This part closes a disposable tissue cassette: formalin, ethanol, xylene and 65 °C wax must pass, 0.45 mm fragments must not. With x rearward and z up from the nose's lower edge, the base offers a seat at z 5.2, 27.1 mm wide, from x 6.8 to 38, inside a rim at z 6 that nothing may overtop; a compartment mouth 26.2 mm wide from x 12.5 to 36.5; ahead of it a partition from x 11.6 to 12.5, its top cut down to z 4.9 over a width of 25.9 mm, and ahead of that an open hinge bay 26.7 mm wide; sockets of 0.65 mm radius, 0.45 mm deep, about x 9.3, z 3.8, in faces at y ±12.9; friction ribs at x 10.5, z 3.3, reaching y ±12.6; saddles at z 2.3; and a catch edge at x 37.9, z 3.15, over a 5 mm wide vent in a 17.6 mm wide finger bay. It shuts under 15 N and opens at 3 to 10 N; 5,000,000 a year are needed, with broad walls of at least 0.8 mm.

The latch has to flex and still survive xylene and hot wax, so I choose acetal, injection moulded. The plate is 0.8 mm thick and fills the seat up to z 6. Four panels hold 780 openings of 0.38 mm, sunk 0.3 mm below the top. A rim 1.1 mm deep enters the compartment and closes the joint to fragments.

Two 0.8 mm wings carry domes that reach 0.33 mm into the sockets. A bevel under each dome lets the lid press straight in. The wings clear the ribs when shut, so they take no set in the wax.

The hook overlaps the catch by 0.45 mm. On a rigid root its strain would be 1.5 x 0.6 x 0.45 / 2.2² = 8%. A window ahead of the root lets the plate bend too, and gives the steel access to form the barb. The lift tab is 16.6 mm wide, which leaves about 0.5 mm a side in the finger bay. Both latch forces need testing.

The part in FreeCAD (millimetres):

```python
"""Lid."""

import math
import FreeCAD as App
import Part
from FreeCAD import Vector

LENGTH = 41
WIDTH = 28.5
HEIGHT = 6
WALL, PLATE = 0.9, 0.8
EDGE_R = 0.3
DRAFT = 1
SHUT_OFF = 3
OPENING, MESH_MARGIN = 0.38, 0.03
POST_DRAFT = 0.5  # the rated opening is the narrowest, at the outer face
MESH = 0.8
MESH_STEP = 0.05  # the frame stands this far below the mesh
MIDDLE, SPINE = 24.5, 1
VENT_FRONT, VENT_REAR, VENT_PITCH, VENT_COUNT = 9.2, 11.4, 1.54, 16
LID_VENT = 0.8
GATE_DIMPLE = 1.7
GATE_DEPTH = 0.25
SEAT = HEIGHT - PLATE
SEAT_WIDTH = 27.1
ROOM_LENGTH, ROOM_WIDTH = 24, 26.2
ROOM_FRONT, ROOM_REAR = MIDDLE - ROOM_LENGTH / 2, MIDDLE + ROOM_LENGTH / 2
REAR_WALL = ROOM_REAR + WALL
LID_FRONT, LID_STEP, LID_REAR, TAB_END = 7.9, 12, 37.5, 40.7
LID_PLAY, NECK_WIDTH, TAB_WIDTH = 0.3, 26.3, 16.6
LID_WIDTH = SEAT_WIDTH - LID_PLAY
TAB_R, LID_CORNER_R, LID_FRONT_R = 0.8, 0.4, 0.75
PANEL_LENGTH, PANEL_WIDTH, PANEL_FLOOR, LID_RIB = 10.8, 12, 5.7, 1.1
LID_MESH, LID_PITCH = (13, 15), (0.83, 0.8)
LID_SPACING = (11.7, 12.7)  # keeps the outer openings inside the rim
VENT_RECESS = (9.1, 11.8)  # front and rear
PAD = PANEL_FLOOR - MESH  # underside of the mesh, and of the pad that lands on the partition
PAD_FRONT, CEILING = 8.4, PAD - MESH_STEP
RIM_HEIGHT, RIM, RIM_PLAY, RIM_DRAFT = 1.1, 0.7, 0.2, 8
GUIDE_PLAY = 0.1  # at the rear, where the rim keeps the barb under the catch
PIVOT_X, PIVOT_Z = 9.3, 3.8
WING, WING_SPAN, WING_KNEE, WING_REAR = 0.8, 25.6, 10.05, 11.3
HEEL_R = 1.45
HEEL_FROM = 200
HEEL_TO = 298
DOME_R, ENGAGEMENT, SIDE_PLAY = 0.7, 0.35, 0.1
DOME_BEVEL, BEVEL_Z = 25, 3.25  # under each dome: it leads in on assembly, and out when the lid is levered past its stop
NOTCH_REAR = PIVOT_X + DOME_R + SIDE_PLAY  # the neck is notched over each dome for the steel that forms it
CREST_Y = WING_SPAN / 2 + SIDE_PLAY
CATCH = 0.5
CATCH_Z = 3.15
HOLD_ANGLE = 5
LATCH_PLAY, LATCH_LIFT = 0.05, 0.1
HOOK_ROOT, HOOK_TIP, HOOK_R, BARB_LAND = 0.6, 0.45, 0.3, 0.15
HOOK_END, HOOK_WIDTH, HOOK_TAPER = 2.45, 3.3, 4
WINDOW_WIDTH, WINDOW_R = 4.3, 0.45
BARB_X, BARB_Z = REAR_WALL + LATCH_PLAY, CATCH_Z - LATCH_LIFT
BARB_POINT, HOOK_X = BARB_Z - CATCH * math.tan(math.radians(HOLD_ANGLE)), BARB_X + CATCH + LATCH_PLAY
SIDES = (-1, 1)


def slope(angle):
    return math.tan(math.radians(angle))


def strip(front, rear, width, y=0, radius=0):
    """The corners of a rectangle between two places along the cassette."""
    low, high = y - width / 2, y + width / 2
    return [(front, low, radius), (rear, low, radius), (rear, high, radius), (front, high, radius)]


def outline(corners, z, inset=0):
    """A wire around (x, y, radius) corners, moved inwards. They run anticlockwise; a hollow corner has a negative radius."""
    points = [Vector(x, y, z) for x, y, radius in corners]
    turns = []
    for i, (x, y, radius) in enumerate(corners):
        before = (points[i] - points[i - 1]).normalize()
        after = (points[(i + 1) % len(points)] - points[i]).normalize()
        n1, n2 = Vector(-before.y, before.x, 0), Vector(-after.y, after.x, 0)
        diagonal = (n1 + n2) * (1 / (1 + n1.dot(n2)))
        if radius:
            centre = points[i] + diagonal * radius
            middle = (n1 + n2).normalize()
            turns.append([centre - n * (radius - inset) for n in (n1, middle, n2)])
        else:
            turns.append([points[i] + diagonal * inset])
    edges = []
    for turn, following in zip(turns, turns[1:] + turns[:1]):
        if len(turn) == 3:
            edges.append(Part.Arc(*turn).toShape())
        edges.append(Part.LineSegment(turn[-1], following[0]).toShape())
    return Part.Wire(edges)


def drafted(corners, start, end, angle=DRAFT):
    """An outline drawn from one height to another, narrowing by the draft angle."""
    inset = abs(end - start) * slope(angle)
    return Part.makeLoft([outline(corners, start), outline(corners, end, inset)], True, True)


def across(profile):
    """A side profile, drawn across the cassette."""
    return Part.Face(profile).translated(Vector(0, -WIDTH / 2, 0)).extrude(Vector(0, WIDTH, 0))


def grid(count, pitch):
    """Places in rows and columns around the origin."""
    return [Vector((i - (count[0] - 1) / 2) * pitch[0], (j - (count[1] - 1) / 2) * pitch[1], 0)
            for i in range(count[0]) for j in range(count[1])]


def add_mesh(piece, count, pitch, spacing, inside, outside):
    """Sets four panels into the piece. Each opening has its rated size at the outer face."""
    low = min(inside, outside)
    length, width = [(n - 1) * step + OPENING + 2 * MESH_MARGIN for n, step in zip(count, pitch)]
    field = drafted(strip(-length / 2, length / 2, width), low, low - MESH_STEP, -DRAFT)
    opening = drafted(strip(-OPENING / 2, OPENING / 2, OPENING), outside, inside, -POST_DRAFT)
    centres = [Vector(MIDDLE, 0, 0) + place for place in grid((2, 2), spacing)]
    piece = piece.cut([field.translated(centre) for centre in centres])
    return piece.cut([opening.translated(centre + place) for centre in centres for place in grid(count, pitch)])


def vent_slots(width):
    slots = []
    for i in range(VENT_COUNT // 2):
        y = (i + 0.5) * VENT_PITCH
        inner, outer = max(y - width / 2, SPINE / 2), y + width / 2
        slots += [strip(VENT_FRONT, VENT_REAR, outer - inner, side * (inner + outer) / 2) for side in SIDES]
    return slots


def gate_dimple(face, floor):
    """A dimple that keeps the gate's vestige below the face."""
    depth = face - floor
    dimple = Part.makeCone(GATE_DIMPLE / 2 - depth * slope(20), GATE_DIMPLE / 2, depth, Vector(MIDDLE, 0, floor))
    # The seam points at a panel's corner, which leaves no wall there
    return dimple.rotated(Vector(MIDDLE, 0, 0), Vector(0, 0, 1), math.degrees(math.atan2(SPINE, LID_RIB)))


def hook_wedge():
    """The taper of the hook's sides, and of the steel that forms its barb."""
    return drafted(strip(MIDDLE, LENGTH, HOOK_WIDTH), SEAT, HOOK_END, HOOK_TAPER)


def notches():
    """The room over each dome."""
    face = WING_SPAN / 2 - (SEAT - PIVOT_Z) * slope(DRAFT / 2)
    flanks = [drafted(strip(0, MIDDLE, HEIGHT, side * (face + HEIGHT / 2)), PIVOT_Z, HEIGHT, -DRAFT / 2) for side in SIDES]
    front = drafted(strip(0, NOTCH_REAR, WIDTH), PIVOT_Z, HEIGHT, -SHUT_OFF)
    return [flank.common(front) for flank in flanks]


def top_edges(shape):
    """The edges of the top face, from front to rear."""
    return sorted([e for e in shape.Edges if e.CenterOfMass.z > HEIGHT - 0.01], key=lambda e: e.CenterOfMass.x)


# Plate and lift tab; the front edge is rounded to swing past the base's front wall
neck = LID_STEP - (LID_WIDTH - NECK_WIDTH) / 2
widths = [(LID_FRONT, NECK_WIDTH, 0), (neck, NECK_WIDTH, -LID_CORNER_R), (LID_STEP, LID_WIDTH, LID_CORNER_R),
          (LID_REAR, LID_WIDTH, LID_CORNER_R), (LID_REAR, TAB_WIDTH, -LID_CORNER_R), (TAB_END, TAB_WIDTH, TAB_R)]
plate = [(x, -w / 2, r) for x, w, r in widths] + [(x, w / 2, r) for x, w, r in widths[::-1]]
lid = drafted(plate, SEAT, HEIGHT)
lid = lid.makeFillet(LID_FRONT_R, [top_edges(lid)[0]])
lid = lid.makeFillet(EDGE_R, [top_edges(lid)[-1]])

# Rim that enters the compartment, and a pad that backs the vents and ties the wings to the rim
pad = drafted(strip(PAD_FRONT, ROOM_FRONT + RIM, WING_SPAN), SEAT, PAD, DRAFT / 2)
rim, inside = [strip(ROOM_FRONT + RIM_PLAY + t, ROOM_REAR - GUIDE_PLAY - t, ROOM_WIDTH - 2 * (RIM_PLAY + t)) for t in (0, RIM)]
lid = lid.fuse([pad, drafted(rim, SEAT, SEAT - RIM_HEIGHT, RIM_DRAFT)])
lid = lid.cut(drafted(inside, CEILING, SEAT - RIM_HEIGHT, -DRAFT))

# Wings, each with a round heel and a dome
heel = [Vector(PIVOT_X + HEEL_R * math.cos(math.radians(a)), 0, PIVOT_Z + HEEL_R * math.sin(math.radians(a)))
        for a in (HEEL_FROM, (HEEL_FROM + HEEL_TO) / 2, HEEL_TO)]
wing = across(Part.Wire([
    Part.Arc(*heel).toShape(),
    Part.makePolygon([heel[2], Vector(WING_KNEE, 0, PIVOT_Z), Vector(WING_REAR, 0, PAD), Vector(WING_REAR, 0, SEAT),
                      Vector(LID_FRONT, 0, SEAT), heel[0]]),
]))
slabs = [drafted(strip(0, MIDDLE, WING, side * (WING_SPAN - WING) / 2), SEAT, 0, DRAFT / 2) for side in SIDES]
lid = lid.fuse([slab.common(wing) for slab in slabs])
lid = lid.cut(notches())
dome = Part.makeSphere(DOME_R, Vector(PIVOT_X, DOME_R - CREST_Y - ENGAGEMENT, PIVOT_Z), Vector(0, -1, 0), 0, 90, 360)
bevel = Part.Face(Part.makePolygon([
    Vector(0, -WIDTH, 0),
    Vector(0, -CREST_Y + BEVEL_Z * slope(DOME_BEVEL), 0),
    Vector(0, -CREST_Y - (HEIGHT - BEVEL_Z) * slope(DOME_BEVEL), HEIGHT),
    Vector(0, -WIDTH, HEIGHT),
    Vector(0, -WIDTH, 0),
])).extrude(Vector(MIDDLE, 0, 0))
dome = dome.cut(bevel)
lid = lid.fuse([dome, dome.mirror(Vector(0, 0, 0), Vector(0, 1, 0))])

# Hook with a rounded root, and the round-cornered window over its barb
throat = BARB_X + CATCH
stem = [(HOOK_X, SEAT), (HOOK_X + HOOK_ROOT, SEAT), (throat + HOOK_TIP, HOOK_END), (throat - BARB_LAND, HOOK_END),
        (BARB_X + BARB_LAND * slope(SHUT_OFF), BARB_POINT - BARB_LAND), (BARB_X, BARB_POINT), (throat, BARB_Z)]
hook = across(Part.makePolygon([Vector(x, 0, z) for x, z in stem + stem[:1]])).common(hook_wedge())
lid = lid.fuse(hook).removeSplitter()
root = Vector(HOOK_X + HOOK_ROOT, 0, SEAT)
lid = lid.makeFillet(HOOK_R, [min(lid.Edges, key=lambda e: (e.CenterOfMass - root).Length)])
lid = lid.cut(drafted(strip(ROOM_REAR, HOOK_X, WINDOW_WIDTH, radius=WINDOW_R), SEAT, HEIGHT, -SHUT_OFF))

# Sunken panels of vents and mesh, and the gate where the ribs cross
spans = [VENT_RECESS, *[sorted((MIDDLE + s * LID_RIB / 2, MIDDLE + s * (LID_RIB / 2 + PANEL_LENGTH))) for s in SIDES]]
panels = [strip(*span, PANEL_WIDTH, side * (PANEL_WIDTH + SPINE) / 2) for span in spans for side in SIDES]
lid = lid.cut([drafted(panel, PANEL_FLOOR, HEIGHT, -SHUT_OFF) for panel in panels])
lid = lid.cut([drafted(slot, PAD, PANEL_FLOOR) for slot in vent_slots(LID_VENT)])
lid = lid.cut(gate_dimple(HEIGHT, HEIGHT - GATE_DEPTH))
lid = add_mesh(lid, LID_MESH, LID_PITCH, LID_SPACING, inside=PAD, outside=PANEL_FLOOR)

result = lid
Part.show(result)
```
